We need a front closure for the mast of a theatre cart, 30 a year. The mast is a steel tube 100 mm wide; its front face is flat between corner radii of 8 mm.

Measure up from the deck's top face and sideways from the mast's centreline. The mast's cap ends at 905. The face has M4 threads through its 4 mm wall at heights 57, 334, 611 and 888, each 39 to either side. Two windows must disappear behind your part: one of 40 mm diameter at 737, through which the fitter reaches a switch, and one of 60 mm at 822.

A loudspeaker of 57 mm diameter and 30 g sits in the upper window and is carried by your part. Its sound must get out, and fingertips must stay off the cone. The front is wiped with disinfectant. There is no other load.

With only a 30 g speaker to carry, this can be a flat sheet: aluminium 5052-H32, 2 mm, cut by laser.

It is 88 mm wide. The mast's face is flat for only 84 mm, so each edge of a 99 mm plate would stand up to 5.2 mm off the rounded corner, over a groove that a cloth can't clean out. At 88 mm, 0.3 mm is left there. At 84 mm nothing would be, but the screws' heads would overhang the plate by 0.8 mm. It runs from 0.5 mm above the deck to 905, flush with the cap. Eight 4.5 mm holes meet the threads. The same screws free the whole plate when the switch needs attention.

Twelve upright slots let the sound out, in six columns 10 mm apart, above and below a solid bridge of 8 mm. They are 4 mm wide, too narrow for a fingertip, and 25 mm long. The two outermost columns lie over the speaker's rim and the mast's face, and pass little sound. The speaker is glued to the back, so no screw heads show around the slots.

Open slots alone wouldn't keep disinfectant out: it could wet the cone, and run into the mast through the 1.5 mm gap round the speaker. So a polyester film 0.025 mm thick, 64 mm wide and 68 mm high closes them from behind, and reaches 5 mm past them on every side. It is glued to the plate round its edge and under the speaker's rim, and the speaker is glued onto it. At 35 g/m² it is light enough to pass the sound. Film and speaker are pieces of their own, so the model below shows the plate without them.

CAD program (build123d, mm):

```python
"""Mast plate, as it stands on the cart: x points to the rear, y is sideways from the mast's centreline, and z is up from the floor. The deck's top face is at z = 453."""

import math
from typing import NamedTuple
from build123d import *

X, Y, Z = Vector(1, 0, 0), Vector(0, 1, 0), Vector(0, 0, 1)
ADD = Mode.ADD
CUT = Mode.SUBTRACT
HERE = Location()
SIDES = (-1, 1)
SHEET = 2  # the plate's thickness
CLEARANCE = {2: 2.4, 2.2: 2.6, 2.5: 2.9, 2.9: 3.4, 3: 3.4, 4: 4.5, 5: 5.5, 6: 6.6, 8: 9}
COUNTERBORE = {2: 4.5, 2.2: 5, 2.5: 5.5, 2.9: 6.5, 3: 6.5, 4: 8.5, 5: 9.5, 6: 11, 8: 14}
HEADS = {  # diameter, height, key
    "ISO4762": {2: (3.8, 2, 1.5), 2.5: (4.5, 2.5, 2), 3: (5.5, 3, 2.5), 4: (7, 4, 3), 5: (8.5, 5, 4), 6: (10, 6, 5), 8: (13, 8, 6)},
    "ISO7380": {2.5: (4.7, 1.4, 1.5), 3: (5.7, 1.65, 2), 4: (7.6, 2.2, 2.5), 5: (9.5, 2.75, 3)},
    "TAPPING": {2.2: (4.2, 1.83, 1.5), 2.9: (5.5, 2.41, 2)},
    "ISO4026": {3: (3, 0, 1.5), 4: (4, 0, 2)},
}
CAP, BUTTON, TAPPING, GRUB = HEADS


class Screws(NamedTuple):
    """A pattern of like screws. way: where their heads face; grip: what they pass before the thread begins."""
    kind: str
    d: float
    length: float
    grip: float
    way: Vector
    points: list

    @property
    def name(self):
        return {CAP: "Cap screw M", BUTTON: "Button screw M", TAPPING: "Tapping screw ", GRUB: "Set screw M"}[self.kind] + f"{self.d:g}x{self.length:g}"

    @property
    def seats(self):
        return [facing(p, self.way) for p in self.points]


def facing(point, way):
    """The place at a point whose z looks that way."""
    return Location(Plane(Vector(point), z_dir=way))


def grid(xs, ys, zs):
    return [(x, y, z) for x in xs for y in ys for z in zs]


def both(size, middle=0):
    return middle - size, middle + size


SHELL_WALL = 3
SHELL_TOP = 456
DECK_Z = (SHELL_TOP - SHELL_WALL - 4, SHELL_TOP - SHELL_WALL)
MAST_X = (224, 284)
MAST_Y = 50
MAST_TOP = 1358
SPEAKER_Z = 1275
MAST_PLATE_SCREWS = Screws(BUTTON, 4, 6, SHEET, -X, grid([MAST_X[0] - SHEET], both(39), (510, 787, 1064, 1341)))


def outline(points):
    """A sketch through corners (x, y), or (x, y, radius) where they are rounded."""
    with BuildSketch() as sketch:
        with BuildLine():
            Polyline(*[p[:2] for p in points], close=True)
        make_face()
        for x, y, r in (p for p in points if len(p) > 2 and p[2]):
            fillet(sketch.vertices().sort_by_distance((x, y, 0))[0], r)
    return sketch.sketch


def slab(sketch, axis, span, mode=ADD):
    """Extrudes a sketch, or a list of corners, along an axis. Its plane is yz for X, xz for Y, xy for Z."""
    sketch = outline(sketch) if isinstance(sketch, list) else sketch
    plane, way = {"X": (Plane.YZ, X), "Y": (Plane.XZ, Y), "Z": (Plane.XY, Z)}[axis]
    extrude(Pos(way * min(span)) * (plane * sketch), amount=max(span) - min(span), dir=way, mode=mode)


def block(xs, ys, zs, mode=ADD, r=0, axis="Z"):
    """A box between limits, with the edges along one axis rounded."""
    us, vs, span = {"X": (ys, zs, xs), "Y": (xs, zs, ys), "Z": (xs, ys, zs)}[axis]
    slab([(us[i], vs[k], r) for i, k in ((0, 0), (1, 0), (1, 1), (0, 1))], axis, span, mode)


def capsule(a, b, width):
    """The sketch of a bar with round ends about two centres."""
    a, b = Vector(a), Vector(b)
    with BuildSketch() as sketch:
        with Locations((a + b) / 2):
            SlotCenterToCenter((b - a).length, width, rotation=math.degrees(math.atan2((b - a).Y, (b - a).X)))
    return sketch.sketch


def turned(profile, places=(HERE,), mode=ADD):
    """Revolves a profile of (radius, z) about the z of each place."""
    with BuildPart(mode=Mode.PRIVATE) as body:
        revolve(Plane.XZ * outline(profile), Axis.Z)
    add([place * body.part for place in places], mode=mode)


def drilled(d, depth, places, above=0):
    """Plain holes, down from each place."""
    turned([(0, above), (d / 2, above), (d / 2, -depth), (0, -depth)], places, CUT)


def passes(screws, sunk=0, above=0):
    """Clearance holes for a pattern of screws, counterbored if their heads are sunk."""
    drilled(CLEARANCE[screws.d], screws.grip + above, screws.seats, above)
    if sunk:
        drilled(COUNTERBORE[screws.d], 0, screws.seats, sunk)


span = (MAST_X[0] - SHEET, MAST_X[0])
with BuildPart() as plate:
    block(span, both(MAST_Y - 6), (DECK_Z[1] + 0.5, MAST_TOP), r=2, axis="X")  # its edges stand only 0.3 off the mast's rounded corners
    for y in range(-25, 26, 10):  # a polyester film, glued on behind, keeps disinfectant from getting through these slots
        for s in SIDES:
            slab(capsule((y, SPEAKER_Z + s * 6), (y, SPEAKER_Z + s * 27), 4), "X", span, CUT)
    passes(MAST_PLATE_SCREWS)

result = plate.part
```
